A drum pedal's return spring hangs from a grooved roller, and a link is needed between the two. The roller's centre is the datum. Its rims are 12.6 mm across, and its groove is 2.6 mm wide at the rims, with a floor 11 mm across. The spring's end hook, of 1.7 mm wire, is to sit about 18.7 mm below the centre. The pull reaches 115 N and pulses with every stroke, while the roller swings through as much as 83° and the link stays in line with the spring. A 16 mm sleeve keeps its axis 20 mm from the roller's, from straight above round to the side. The link must go on from the roller's free end without tools and stay put under load. Stages are damp. Quantity: 30,000 a year.

A bent wire is the simplest link that can lie in a groove and take a spring's hook. I use 2.5 mm spring steel wire, bent soft, then hardened, tempered, blasted clean and coated with zinc flake. Pickling and electroplating would charge the hard wire with hydrogen, and it could then crack under the spring's constant pull.

The top is an arc of 7.65 mm centre-line radius, or 6.4 mm inside. That just passes over the roller's 6.3 mm rim radius. Once on, the wire drops 0.9 mm onto the groove's floor, and the spring's pull keeps it there. It stays 3 mm or more from the sleeve.

One leg slants in from the arc to a hook of 2.75 mm radius under the roller's centre. The hook is 3 mm wide inside, so the 1.7 mm spring wire can swing in it. The other leg is a free 12 mm end that embraces the roller.

With one leg carrying everything, 115 N acts 7.65 mm from the wire beside the roller and bends it with 573 MPa. Mild steel would yield there, hence the hardened wire.

CAD program (CadQuery, mm):

```python
"""Hanger."""

from math import asin, cos, degrees, radians, sin
import cadquery as cq

HANGER_WIRE, HANGER_R, HOOK_R, HANGER_SAG, HOOK_DROP = 2.5, 7.65, 2.75, 0.9, 18


def polar(r, angle):
    return cq.Vector(r * cos(radians(angle)), r * sin(radians(angle)), 0)


lean, rear_lean, rear_leg = degrees(asin((HANGER_R - HOOK_R) / (HOOK_DROP - HANGER_SAG))), 5, 12
along = polar(1, 90 + rear_lean)

top_centre = cq.Vector(0, -HANGER_SAG, 0)
hook_centre = cq.Vector(0, -HOOK_DROP, 0)
hook_end_angle = -lean - 188

rear_top = top_centre + polar(HANGER_R, 180 + rear_lean)
start = rear_top - along * rear_leg
front_top = top_centre + polar(HANGER_R, -lean)
hook_start = hook_centre + polar(HOOK_R, -lean)
hook_end = hook_centre + polar(HOOK_R, hook_end_angle)
tip = hook_end + polar(7.5, hook_end_angle - 90)

hanger_path = (
    cq.Workplane("XY")
    .moveTo(start.x, start.y)
    .lineTo(rear_top.x, rear_top.y)
    .threePointArc((0, HANGER_R - HANGER_SAG), (front_top.x, front_top.y))
    .lineTo(hook_start.x, hook_start.y)
    .threePointArc(
        (hook_centre + polar(HOOK_R, -lean - 94)).toTuple()[:2],
        (hook_end.x, hook_end.y),
    )
    .lineTo(tip.x, tip.y)
    .wire()
)

result = (
    cq.Workplane(cq.Plane(origin=start, xDir=(0, 0, 1), normal=along))
    .circle(HANGER_WIRE / 2)
    .sweep(hanger_path)
)
```
